When the lid of a pool cleaner is lifted, its filter basket hangs below on two catches, one at each end. Design the catch; we need 40,000 a year.

Datum: the pivot, a fixed steel pin 3 mm across. Measure outward from the machine's middle, and up. Lid ribs hold the pin at 12.5 mm to the left of the hook's middle and 18.6 mm to the right, seen from the machine's middle. A torsion spring 5 mm long shares that space on the wider side and needs something to push on.

The basket's bar is 3 mm thick. Its inner edge is 1 mm inboard of the pivot, and its underside is 9.7 mm below it. It should follow the lid without play. In assembly the bar comes up from below and must snap in by itself. A finger pressing inward releases it.

A rib of the lid limits the swing to 25°: its underside is 3.6 mm above the pivot on the outer side and 6.6 mm on the inner, with the step 3 mm outward of the pivot.

A full basket puts about 25 N on each catch. Wet, chlorinated.

A hook that hangs from the pin does all of it. Its ledge lies 9.7 mm below the pivot, right under the bar, so the basket follows the lid without play. The ledge reaches 3 mm under the bar, almost straight below the pivot, so the load hardly turns the hook.

Below the ledge a ramp lets the rising bar push the hook aside. Under that a flat tail runs down to 22 mm, for the finger.

The neck beside the bar is 2.6 mm thick and 24 mm wide. The mould's draft thins it to 2.35 mm at its two ends. With 25 N about 3.3 mm off its middle it sees some 4 MPa, bending and pull together. Two short arms on top meet the lid's rib at either end of the swing.

Acetal slides well on the pin and the bar, and water doesn't swell it much. Chlorine does attack it slowly from the surface. The low stress leaves room for that, but order the copolymer, and replace a catch that turns chalky or cracks. The injection mould parts across the middle of the pivot, so the 3.2 mm bore widens slightly toward both ends. A peg on one side takes the spring's leg.

The part in CadQuery (millimetres):

```python
"""Basket catch. Hooks under the basket's bar, which its ramp rides over; pressing its tail inward frees it.

The origin is the pivot, at the middle of the hook's width; x runs outward, y up, and z along the pin toward the spring.
"""

import math
import cadquery as cq

DRAFT, FINE_DRAFT = 1.0, 0.6  # degrees: the peg; the hook and its bore
CATCH_W = 24.0
CATCH_PIN = (3.0, 50.0)
CATCH_ARMS = (-8.0, 6.0)
CATCH_TOP = 3.6
CATCH_HOOK = [(-4.1, -22, 0.8), (-2, -22, 0.8), (-2, -16.6, 3), (2, -10.8, 0.5), (2, -9.72), (-1.5, -9.72, 0.4), (-1.5, -3.6, 1), (3.6, -3.6, 3), (3.6, 1.2),
              (CATCH_ARMS[1], 1.2), (CATCH_ARMS[1], CATCH_TOP), (CATCH_ARMS[0], CATCH_TOP), (CATCH_ARMS[0], 1.2), (-4.1, 1.2, 1)]


def slope(degrees):
    return math.tan(math.radians(degrees))


def sketch(corners, z=0.0, inset=0.0):
    """The counterclockwise outline at height z, set in by inset; a radius that doesn't fit is made smaller."""
    points = [cq.Vector(c[0], c[1], z) for c in corners]
    count = len(points)
    ways = [(points[(k + 1) % count] - points[k]).normalized() for k in range(count)]
    turns = [math.atan2(ways[k - 1].cross(ways[k]).z, ways[k - 1].dot(ways[k])) for k in range(count)]
    points = [p + cq.Vector(0, 0, 1).cross(ways[k - 1] + ways[k]) * (inset / (1 + math.cos(turns[k]))) for k, p in enumerate(points)]
    radii = [max(c[2] - inset * math.copysign(1, t), 0.3) if len(c) > 2 and abs(t) > 1e-4 else 0 for c, t in zip(corners, turns)]
    wanted = [r * math.tan(abs(t) / 2) for r, t in zip(radii, turns)]
    fits = [min(1, 0.99 * (points[(k + 1) % count] - points[k]).Length / (wanted[k] + wanted[(k + 1) % count] + 1e-9)) for k in range(count)]
    legs = [w * min(fits[k - 1], fits[k]) for k, w in enumerate(wanted)]
    edges = []
    for k, p in enumerate(points):
        if legs[k]:
            edges.append(cq.Edge.makeTangentArc(p - ways[k - 1] * legs[k], ways[k - 1], p + ways[k] * legs[k]))
        edges.append(cq.Edge.makeLine(p + ways[k] * legs[k], points[(k + 1) % count] - ways[k] * legs[(k + 1) % count]))
    return cq.Wire.assembleEdges(edges)


hook = cq.Solid.makeLoft([sketch(CATCH_HOOK), sketch(CATCH_HOOK, CATCH_W / 2, CATCH_W / 2 * slope(FINE_DRAFT))], True)

peg = cq.Workplane("XY", origin=(-2.6, -12.6, CATCH_W / 2 - 1)).circle(2.6 / 2).extrude(7, taper=DRAFT)

bore_r = (CATCH_PIN[0] + 0.2) / 2
bore_end_r = bore_r + CATCH_W * slope(FINE_DRAFT)
bore = (
    cq.Workplane("XZ")
    .polyline([(0, -CATCH_W), (bore_end_r, -CATCH_W), (bore_r, 0), (bore_end_r, CATCH_W), (0, CATCH_W)])
    .close()
    .revolve(360, (0, 0, 0), (0, 1, 0))
)

result = cq.Workplane(obj=hook).mirror("XY", union=True).union(peg).cut(bore)
```
